At the bow of a swimming robot a pH electrode sticks out of a flat plug. This part guards it from below and carries the upper half of the bow. Datum: centre of the plug's face, x forward, z up.

- Plug: centring recess 10 mm across and 1.5 deep; four M3 threads at y, z = ±12 mm.
- Electrode at z = −15: flange 16 mm across, tip 8 mm across, reaching x = 19.
- Vent fitting at z = +15, 16 mm across.
- Upper half-shell: rests on z = 0, is 50 mm long, and has an inside radius of 25 mm and an outside radius of 27 mm at the plug. It needs centring there. Its two M3 threads face down at x = 13, y = ±20.
- Pool water must flow freely to the electrode.
- A bump against a wall brings 0.1 J.
- Five a year.

The part is a thin shell with bosses inside, and five a year don't pay for a mould, so it is printed in nylon powder. PA12 is tough enough for knocks in a pool.

The lower half is a pointed shell 43 mm long with a 2 mm wall. It ends 7 mm short of the upper shell, which leaves a mouth for the water and lets the upper shell meet a wall first.

A back plate 2.5 mm thick takes the four plug screws, and a short cone finds the recess. Two openings of 16.8 mm clear the fittings. The plate's upper half has a radius of 24.7 mm, so it centres the upper shell with 0.3 mm of play.

Two 9 mm bosses carry the shell's screws on seats 3 mm thick, with the heads reached from below. The 6.4 mm ways for the key to the lower plug screws run out through the shell and admit water too.

The part in build123d (millimetres):

```python
"""Jaw. Guards the pH probe and carries the nose, which is the upper half-shell. Water comes in at the mouth and through the holes for the screws' key.

The origin is the centre of the plug's face and z is up, but x points astern here: the shell lies at negative x."""

import math
from build123d import *

M3_CLEAR = 3.4
M3_HEAD_ROOM = 6.4
PILOT_D, PILOT = 10, 1.5  # width and depth of the plug's recess, which centres the jaw
PRINT_PLAY = 0.3  # round a printed fit
FOOT_SQUARE = 24
FOOT_HOLES = [(y * FOOT_SQUARE / 2, z * FOOT_SQUARE / 2) for y in (-1, 1) for z in (-1, 1)]
NOSE_PORT_Z = 15
NOSE_PORTS = [(0, s * NOSE_PORT_Z) for s in (-1, 1)]
FITTING_D = 16
NOSE_R, NOSE_WALL, TIP_R, JAW_L = 27, 2, 2, 43
JAW_PLATE = 2.5
NOSE_SCREW_X, NOSE_SCREW_Y, BOSS_D, JAW_SEAT = -13, 20, 9, 3
LOW, HIGH = (Align.CENTER, Align.CENTER, Align.MIN), (Align.CENTER, Align.CENTER, Align.MAX)
WET_FACE = Plane(origin=(0, 0, 0), x_dir=(0, 1, 0), z_dir=(1, 0, 0))


def facing(x, y, z, way):
    """A place whose z axis points along x (way = 1) or against it."""
    return Location((x, y, z), (0, 90 * way, 0))


def ogive(length, wall=0):
    """Half the outline of a tangent ogive with a rounded tip, or of the room inside it."""
    arc = ((length - TIP_R) ** 2 + NOSE_R ** 2 - TIP_R ** 2) / (2 * (NOSE_R - TIP_R))
    turn = math.asin((length - TIP_R) / (arc - TIP_R))
    with BuildSketch() as sketch:
        with BuildLine():
            if wall:
                inner = arc - wall
                flank = CenterArc((0, NOSE_R - arc), inner, 90, math.degrees(math.acos((arc - NOSE_R + TIP_R) / inner)))
                Polyline(flank @ 1, ((flank @ 1).X, 0), (0, 0), flank @ 0)
            else:
                flank = CenterArc((0, NOSE_R - arc), arc, 90, math.degrees(turn))
                TangentArc(flank @ 1, (-length, 0), tangent=flank % 1)
                Polyline((-length, 0), (0, 0), flank @ 0)
        make_face()
    return sketch.sketch


with BuildPart() as part:
    revolve(ogive(JAW_L), Axis.X, -180)
    revolve(ogive(JAW_L, NOSE_WALL), Axis.X, -180, mode=Mode.SUBTRACT)
    with BuildPart(mode=Mode.PRIVATE) as inside:
        with Locations(*[(NOSE_SCREW_X, s * NOSE_SCREW_Y, 0) for s in (-1, 1)]):
            Cylinder(BOSS_D / 2, NOSE_R, align=HIGH)
        Box(JAW_PLATE, 2 * NOSE_R, NOSE_R, align=(Align.MAX, Align.CENTER, Align.MAX))
        revolve(ogive(JAW_L, NOSE_WALL / 2), Axis.X, mode=Mode.INTERSECT)
    add(inside.part)
    with BuildSketch(WET_FACE):  # the back plate's upper half centres the nose
        Circle(NOSE_R - NOSE_WALL - PRINT_PLAY)
    extrude(amount=-JAW_PLATE)
    with Locations(facing(0, 0, 0, 1)):
        Cone(PILOT_D / 2 - PRINT_PLAY, PILOT_D / 2 - 2 * PRINT_PLAY, PILOT - PRINT_PLAY, align=LOW)
    with BuildSketch(WET_FACE):
        with Locations(*NOSE_PORTS):
            Circle(FITTING_D / 2 + 0.4)
        with Locations(*FOOT_HOLES):
            Circle(M3_CLEAR / 2)
    extrude(amount=-JAW_PLATE, mode=Mode.SUBTRACT)
    with BuildSketch(WET_FACE.offset(-JAW_PLATE)):
        with Locations(*[(y, z) for y, z in FOOT_HOLES if z < 0]):
            Circle(M3_HEAD_ROOM / 2)
    extrude(amount=-JAW_L, mode=Mode.SUBTRACT)
    with Locations(*[(NOSE_SCREW_X, s * NOSE_SCREW_Y, -JAW_SEAT) for s in (-1, 1)]):
        Cylinder(M3_CLEAR / 2, JAW_SEAT, align=LOW, mode=Mode.SUBTRACT)
        Cylinder(M3_HEAD_ROOM / 2, NOSE_R, align=HIGH, mode=Mode.SUBTRACT)

result = part.part
```
